- The core of a plastic drive wheel on a robotic mower: it takes torque from the axle and passes it to the wheel.
- Datum: the shaft's shoulder, z = 0; z outward.
- Shaft seat: 10 mm across with two flats 8.5 mm apart, from z = 0 to 15.5. The shoulder is 12 mm across with a 0.4 mm chamfer.
- Outside, an M8 nut presses on a washer 24 mm across. The nut must clamp this part, not the end of the seat.
- Wheel: its plastic nave is 27 mm across outside and runs from z = 2.5 to 16. Its hole is shaped to suit this part, which is pressed in from the inner side.
- Torque: 6 N m peak, in both directions, with many reversals.
- Wet grass, fertiliser, mud.
- 60,000 a year.

Torque decides the material. On the two flats, 6 N m presses with about 84 MPa at their edges, which would crush a plastic wheel but not steel. So a steel core takes the flats and spreads the load over a larger outline.

That outline is a hexagon 19 mm across flats. Over the nave's 13.5 mm it brings the pressure on the plastic down to about 9 MPa at the corners. These are rounded to 1 mm, so that they don't split the nave.

The core is 16 mm long on a 15.5 mm seat. The nut therefore clamps it against the shoulder with 0.5 mm to spare, and reversals don't hammer the flats. A flange of 24 x 2.5 mm at the inner end stops the wheel.

Hexagon, flange and double-flat bore all run straight along one axis, so the part can be pressed from stainless powder and sintered, with no cutting.

CAD program (FreeCAD, mm):

```python
"""Wheel hub. Sintered steel core of the wheel: it takes the nut's clamp and the flats' torque, and hands that on by its hexagon. The shaft's shoulder, z = 0 in the brief, lies at z = 8 here."""

import math
import FreeCAD as App
import Part
from FreeCAD import Vector

HUB_FROM = 8
HUB_TO = 24
SEAT_D = 10
SEAT_FLATS = 8.5
HUB_HEXAGON = 19
HUB_FLANGE = (24, 2.5)


def ring_of(radius, count, z):
    return [Vector(radius * math.cos(a), radius * math.sin(a), z) for a in (math.radians(360 * k / count) for k in range(count))]


def hexagon(flats, z0, z1, radius):
    """A hexagonal prism with rounded upright edges."""
    points = ring_of(flats / math.sqrt(3), 6, z0)
    prism = Part.Face(Part.makePolygon(points + points[:1])).extrude(Vector(0, 0, z1 - z0))
    upright = [e for e in prism.Edges if e.BoundBox.ZLength > (z1 - z0) / 2]
    return prism.makeFillet(radius, upright)


def double_d(d, flats, z0, z1):
    r, y = d / 2, flats / 2
    x = math.sqrt(r**2 - y**2)
    profile = Part.Wire([
        Part.LineSegment(Vector(x, y, z0), Vector(-x, y, z0)).toShape(),
        Part.Arc(Vector(-x, y, z0), Vector(-r, 0, z0), Vector(-x, -y, z0)).toShape(),
        Part.LineSegment(Vector(-x, -y, z0), Vector(x, -y, z0)).toShape(),
        Part.Arc(Vector(x, -y, z0), Vector(r, 0, z0), Vector(x, y, z0)).toShape(),
    ])
    return Part.Face(profile).extrude(Vector(0, 0, z1 - z0))


def hub_bore(z0, z1):
    return double_d(SEAT_D + 0.1, SEAT_FLATS + 0.1, z0, z1)


flange = Part.makeCylinder(HUB_FLANGE[0] / 2, HUB_FLANGE[1], Vector(0, 0, HUB_FROM))
hub = flange.fuse(hexagon(HUB_HEXAGON, HUB_FROM + HUB_FLANGE[1], HUB_TO, 1))
hub = hub.cut(hub_bore(HUB_FROM - 1, HUB_TO + 1)).removeSplitter()

result = hub
Part.show(result)
```
